The belly plate, suspension links and upper body of a small rock crawler need a rigid upright on each side, 800 a year in all. From the vehicle's middle (x outward, y lengthwise) and the ground (z), the belly plate's edge is at x = 34, z = 78 to 88, y = ±20. M3 x 30 countersunk screws at y = ±15, z = 83.5 pass through the upright, the plate's edge and the lower link balls. Upper link balls, 8 mm wide, centre on x = 48, y = ±34.5, z = 106.5; a cap outside them is fixed by M3 screws there and at y = ±25. The superstructure rests on top at z = 126 with M2.5 screws at x = 45.5, y = ±21.5 and ±31.5. Above the belly plate, from z = 88 up, motor and gearbox reach x = 38. A jammed wheel loads a lower link with about 230 N and an upper one with 100 N, and rocks scrape the outside.

Screws reach this upright from the side and from above, so it is milled from 6061-T6: light, and thick enough to thread where the screws arrive.

Its inner face stands at x = 40, which leaves 2 mm to the motor. The upper part is 10 mm thick, to x = 50, and gives the M2.5 screws from above 4.8 mm of thread. Below z = 97 only 4 mm remains, with a pad reaching in to the belly plate's edge at x = 34. The pad lets the lower screws clamp metal to metal.

At each end a 4 mm ear backs the upper link ball at x = 44. With the cap on the other side, the link's screw is held at both ends and does not work as a cantilever. Spare M3 holes 6 mm above and below change the link's angle.

A trapezoidal window 16.5 mm high takes weight out of the middle, between the front and the rear upper link screws.

The part in CadQuery (millimetres):

```python
"""Side frame."""

import cadquery as cq

FRONT, REAR = -1, 1
PITCH = {1.6: 0.35, 2: 0.4, 2.5: 0.45, 3: 0.5, 4: 0.7}
CLEAR = {1.6: 1.8, 2: 2.2, 2.5: 2.7, 3: 3.2, 4: 4.2}
SINK = {2.5: 5.6, 3: 6.72}  # ISO 10642 heads
SKID_Z = 78
SKID_TOP = 88
SKID_X = 34
LOWER_BALL = (25.5, 15, 83.5)
UPPER_BALL = (48, 34.5, 106.5)
FRAME_IN, FRAME_OUT, FOOT_OUT, FOOT_TOP, FRAME_TOP = 40, 50, 44, 97, 126
FRAME_SHAPE = [(20, 79, 3), (20, 93, 3), (29, FOOT_TOP), (29, 116, 2), (36, 119), (36, FRAME_TOP), (11, FRAME_TOP), (9, 124, 2)]
FRAME_WINDOW = [(17, 102, 3), (20, 118.5, 3)]
EAR_SHAPE = [(26, FOOT_TOP), (36, FOOT_TOP, 3), (39, 106.5, 8), (36, 119), (26, 119)]
CAP_SCREW_Y = 25
SPARE_LINK_HOLES = [(34, 100.5), (34, 112.5)]
BRIDGE_SCREW_X = 45.5
BRIDGE_SCREW_Y = (21.5, 31.5)


def side_at(x):
    return cq.Workplane("YZ", origin=(x, 0, 0))


def both(half):
    """A whole outline from the half at positive u."""
    return half + [(-p[0], *p[1:]) for p in half[::-1]]


def outline(points):
    """A flat face through corners (u, v) or (u, v, radius)."""
    corners = [p[:2] for p in points]
    face = cq.Sketch().polygon(corners + corners[:1])
    for u, v, radius in (p for p in points if len(p) > 2):
        face = face.vertices(cq.selectors.NearestToPointSelector((u, v, 0))).fillet(radius).reset()
    return face


_, y, z = UPPER_BALL
foot_relief = (
    cq.Workplane("XY")
    .box(FRAME_OUT - FOOT_OUT, 80, FOOT_TOP - SKID_Z, centered=(False, True, False))
    .translate((FOOT_OUT, 0, SKID_Z))
)
skid = (
    side_at(SKID_X)
    .placeSketch(outline(both([FRAME_SHAPE[0], (FRAME_SHAPE[0][0], SKID_TOP)])))
    .extrude(FRAME_IN - SKID_X)
)
ear = side_at(FRAME_IN).placeSketch(outline(EAR_SHAPE)).extrude(FOOT_OUT - FRAME_IN)
window = side_at(FRAME_IN).placeSketch(outline(both(FRAME_WINDOW))).extrude(FRAME_OUT - FRAME_IN)

frame = (
    side_at(FRAME_IN)
    .placeSketch(outline(both(FRAME_SHAPE)))
    .extrude(FRAME_OUT - FRAME_IN)
    .cut(foot_relief)
    .union(skid)
    .union(ear)
    .union(ear.mirror("XZ"))
    .cut(window)
)

# countersunk clearance holes
frame = (
    frame.copyWorkplane(side_at(FOOT_OUT))
    .pushPoints([(end * LOWER_BALL[1], LOWER_BALL[2]) for end in (FRONT, REAR)])
    .cskHole(CLEAR[3], SINK[3], 90)
)

frame = (
    frame.copyWorkplane(side_at(FRAME_OUT))
    .pushPoints([(end * hy, hz) for hy, hz in [(y, z), (CAP_SCREW_Y, z), *SPARE_LINK_HOLES] for end in (FRONT, REAR)])
    .hole(3)
)

# blind threads, with their core holes three pitches deeper
frame = (
    frame.copyWorkplane(cq.Workplane("XY", origin=(0, 0, FRAME_TOP)))
    .pushPoints([(BRIDGE_SCREW_X, end * sy) for sy in BRIDGE_SCREW_Y for end in (FRONT, REAR)])
    .cboreHole(2.5 - PITCH[2.5], 2.5, 4.8, depth=4.8 + 3 * PITCH[2.5])
)

result = frame
```
